- Middle top cover of a driverless carrier. It runs from side to side, over both sloping shoulders.
- Datum: vehicle centre, z = 0 at the floor. Deck top z = 600, on a tapped, ribbed plate at z = 598. Behind the sides stand tapped walls, with their outer faces at y = ±441 and their tops at z = 540.
- Seams with the neighbours, alike on all four quarters: (218, 110) to (120, 397) on the deck; down the shoulder to (101, 443) at z = 548; down the side to x = 89 at z = 510.
- A light ring, 222 in diameter, lies flush at the centre.
- Each shoulder carries a sensor with an M12 stem at x = 0, z = 578, and an antenna with an M8 stem at x = 60, z = 585. A lamp lead, 4 in diameter, passes at x = -60, z = 580. This is the side at -y; the far side, at +y, is the same, turned half round.
- A sensor hood is screwed down through the cover with M4 at x = ±55, y = ±380.
- A person may kneel on it: 1,000 N on 100 x 100 mm, over rib gaps of 66 to 68 mm, and four that taper from 88 to 21 mm over a length of 195 mm.
- 40 a year.

One sheet covers the deck, both shoulders and the tops of both sides, so no seam crosses the places where sensors and antennas sit. It takes four parallel bends, two on each side, with an inside radius of 2 mm.

The sheet is 2 mm DC01. A knee over a 68 mm gap gives about 87 MPa. The tapered gaps are the worst: taken as a full 88 x 195 mm, resting on all four edges and loaded all over, one gives 0.64 x 0.1 x 88² / 2² = 124 MPa at most. DC01 yields at 140 MPa or more, so the sheet holds, and 2 mm brings the deck to its height.

All edges stand back 0.5 mm from their seams. The ring's opening is 222.5 mm. The stems get holes of 12.5 and 8.5 mm. The lamp lead gets 16 mm, because it crosses the slope at an angle and must stay off the cut edge.

Twelve countersunk M3 screws hold the deck part, six of them round the ring. Two more hold each side flap near its lower edge, so it can't stand off the wall.

The model, in build123d:

```python
"""Saddle."""

import math
from build123d import *

HALF_W = 443
EAVE = 548
DECK = 600
LEAN = 46  # the shoulder leans in by this much
SKIN, SEAM = 2, 0.5  # cover sheet; each cover stops this short of its seam
DECK_W = HALF_W - LEAN
SADDLE_X, SADDLE_Y, SADDLE_EDGE, SADDLE_EAVE, SADDLE_TIP, SADDLE_LOW = 218, 110, 120, 101, 89, 510
RING_OD = 222
HOOD_CABLE_X = -60
HOOD_CABLE_HOLE_D = 16  # under the hood; the lamp's lead crosses the shoulder aslant and stays clear of the cut edge
ANTENNA_X = 60
ANTENNA_Z = 585
SIDE_SENSOR_Z = 578
WALL = 3
CLEAR = {3: 3.4, 4: 4.5, 5: 5.5, 6: 6.6, 8: 9, 10: 11, 12: 13.5}
SUNK_CLEAR = {3: 4, 4: 5, 5: 6, 6: 7, 8: 9}
UP = (0, 0, 1)
REAR = (1, 0, 0)
LEFT = (0, -1, 0)
HERE, ABOUT = Location(), Rot(0, 0, 180)
BOTH = [HERE, ABOUT]
CUT = Mode.SUBTRACT


def at(point, way=UP):
    """A place whose z points along way; on a wall its y points up."""
    across = Vector(UP).cross(Vector(way))
    return Location(Plane(point, x_dir=across if across.length > 1e-6 else REAR, z_dir=way))


def within(parents, places, lift=0):
    return [parent * place * Pos(0, 0, lift) for parent in parents for place in places]


def grid(w, h, z=0, way=UP):
    return [at((x, y, z), way) for x in sorted({-w / 2, w / 2}) for y in sorted({-h / 2, h / 2})]


def circle(d, count, z=0, way=UP, start=0):
    turns = [math.radians(start + 360 * k / count) for k in range(count)]
    return [at((d / 2 * math.cos(t), d / 2 * math.sin(t), z), way) for t in turns]


def on_left(points, y=HALF_W):
    return [at((x, -y, z), LEFT) for x, z in points]


def on_deck(points, z=DECK):
    return [at((x, y, z)) for x, y in points]


def shoulder(z):
    """How far the shoulder has leant in at height z."""
    return LEAN * (z - EAVE) / (DECK - EAVE)


def on_shoulder(x, z):
    return at((x, -HALF_W + shoulder(z), z), (0, EAVE - DECK, LEAN))


def flipped(points):
    return [(-a, b) for a, b in points]


def paired(points):
    return points + flipped(points)


SADDLE_SCREWS = grid(362, 208, DECK) + grid(0, 414, DECK) + circle(284, 6, DECK, start=30) + within(BOTH, on_left(paired([(80, 519)])))
HOOD_SCREWS = on_deck(paired([(55, -380)]), DECK + WALL)
HOOD_CABLE_HOLE = on_shoulder(HOOD_CABLE_X, 580)
ANTENNA, SIDE_SENSOR = on_shoulder(ANTENNA_X, ANTENNA_Z), on_shoulder(0, SIDE_SENSOR_Z)


def rods(places, d, z0, z1, mode=Mode.ADD):
    with Locations(*within([HERE], places, z0)):
        Cylinder(d / 2, z1 - z0, align=(Align.CENTER, Align.CENTER, Align.MIN), mode=mode)


def holes(places, d, depth):
    rods(places, d, -depth, 0, CUT)


def sunk_head(size):
    return 2.24 * size + 0.08


def countersinks(places, size, depth):
    """Holes for ISO 10642 screws whose heads lie flush at the places."""
    head, d = sunk_head(size), SUNK_CLEAR[size]
    holes(places, d, depth)
    with Locations(*places):
        Cone(d / 2, head / 2, (head - d) / 2, align=(Align.CENTER, Align.CENTER, Align.MAX), mode=CUT)


def folded(walls, out, t, r=None, seam=0):
    """Sheet metal from the sharp-cornered outlines of its walls on one face of the sheet; out points off that face of the first wall.

    Each wall is bent, with inside radius r, from the first earlier wall that shares an edge with it. Other shared edges stay open as corner seams,
    free edges are set back by seam, and a bend that ends within an edge gets a relief.
    """
    r = r or t
    walls = [[Vector(p) for p in wall] for wall in walls]
    sides = lambda wall: list(zip(wall, wall[1:] + wall[:1]))
    same = lambda e, f: (e[0] - f[1]).length + (e[1] - f[0]).length < 1e-6
    normal = lambda wall: sum((a.cross(b) for a, b in sides(wall)), Vector()).normalized()
    if normal(walls[0]).dot(Vector(out)) < 0:
        walls[0].reverse()
    parent = {}
    for k, wall in list(enumerate(walls))[1:]:
        parent[k] = next(j for j in range(k) if any(same(e, f) or same(e[::-1], f) for e in sides(wall) for f in sides(walls[j])))
        if not any(same(e, f) for e in sides(wall) for f in sides(walls[parent[k]])):
            wall.reverse()
    normals = [normal(wall) for wall in walls]

    def edge_of(k, edge):
        """Direction, inward direction, set-back, and the wall that is bent from this edge with the bend's angle."""
        way = (edge[1] - edge[0]).normalized()
        inward = normals[k].cross(way)
        for j, other in enumerate(walls):
            if any(same(edge, f) for f in sides(other)):
                angle = math.atan2(normals[k].cross(normals[j]).dot(way), normals[k].dot(normals[j]))
                if parent.get(k) == j or parent.get(j) == k:
                    return way, inward, (r + t * (angle > 0)) * abs(math.tan(angle / 2)), (j, angle)
                return way, inward, t * abs(math.tan(angle / 2)) + 0.2, None
        return way, inward, seam, None

    solids, tangents = [], {}
    for k, wall in enumerate(walls):
        edges, corners = [edge_of(k, edge) for edge in sides(wall)], []
        for p, (u, m, a, bent), (_, n, b, _) in zip(wall, edges[-1:] + edges, edges):
            c = m.dot(n)
            if c < 0.9999:
                corners.append([p + (m * (a - b * c) + n * (b - a * c)) / (1 - c * c)])
            else:
                first, last, deep = p - u * t * (not bent), p + u * t * bool(bent), m * (max(a, b) + t)
                corners.append([first + m * a, first + deep, last + deep, last + m * b])
        solids.append(Solid.extrude(Face(Wire.make_polygon([p for corner in corners for p in corner])), -normals[k] * t))
        for i, (way, _, _, bent) in enumerate(edges):
            if bent:
                key = tuple(round(v, 3) for v in wall[i] + wall[(i + 1) % len(wall)])
                tangents.setdefault(key, []).append((k, way, bent[1], corners[i][-1], corners[(i + 1) % len(wall)][0]))
    for (k, way, angle, a, b), (_, _, _, c, d) in tangents.values():
        a, b, n = a + way * max((d - a).dot(way), 0), b + way * min((c - b).dot(way), 0), normals[k]
        axis = Axis(a - n * (r + t) if angle > 0 else a + n * r, way if angle > 0 else -way)
        solids.append(Solid.revolve(Face(Wire.make_polygon([a, b, b - n * t, a - n * t])), abs(math.degrees(angle)), axis))
    add(solids[0].fuse(*solids[1:]).clean() if solids[1:] else solids[0])


def left_wall(points, y=HALF_W):
    return [(x, -y, z) for x, z in points]


def across(wall, side):
    """A wall of the left side, on the left (-1) or mirrored to the right (1)."""
    return [(x, -side * y, z) for x, y, z in wall]


half = [(-SADDLE_X, -SADDLE_Y, DECK), (-SADDLE_EDGE, -DECK_W, DECK), (SADDLE_EDGE, -DECK_W, DECK), (SADDLE_X, -SADDLE_Y, DECK)]
flap = left_wall([(SADDLE_EAVE, EAVE), (-SADDLE_EAVE, EAVE), (-SADDLE_TIP, SADDLE_LOW), (SADDLE_TIP, SADDLE_LOW)])
with BuildPart() as saddle:
    folded([half + across(half, 1)[::-1], *[across(wall, side) for wall in (half[1:3] + flap[:2], flap) for side in (-1, 1)]], UP, SKIN, seam=SEAM)
    holes(on_deck([(0, 0)]), RING_OD + SEAM, SKIN)
    holes(within(BOTH, [SIDE_SENSOR]), 12.5, SKIN)
    holes(within(BOTH, [ANTENNA]), 8.5, SKIN)
    holes(within(BOTH, [HOOD_CABLE_HOLE]), HOOD_CABLE_HOLE_D, SKIN)
    holes(within(BOTH, HOOD_SCREWS, -WALL), CLEAR[4], SKIN)
    countersinks(SADDLE_SCREWS, 3, SKIN)

result = saddle.part
```
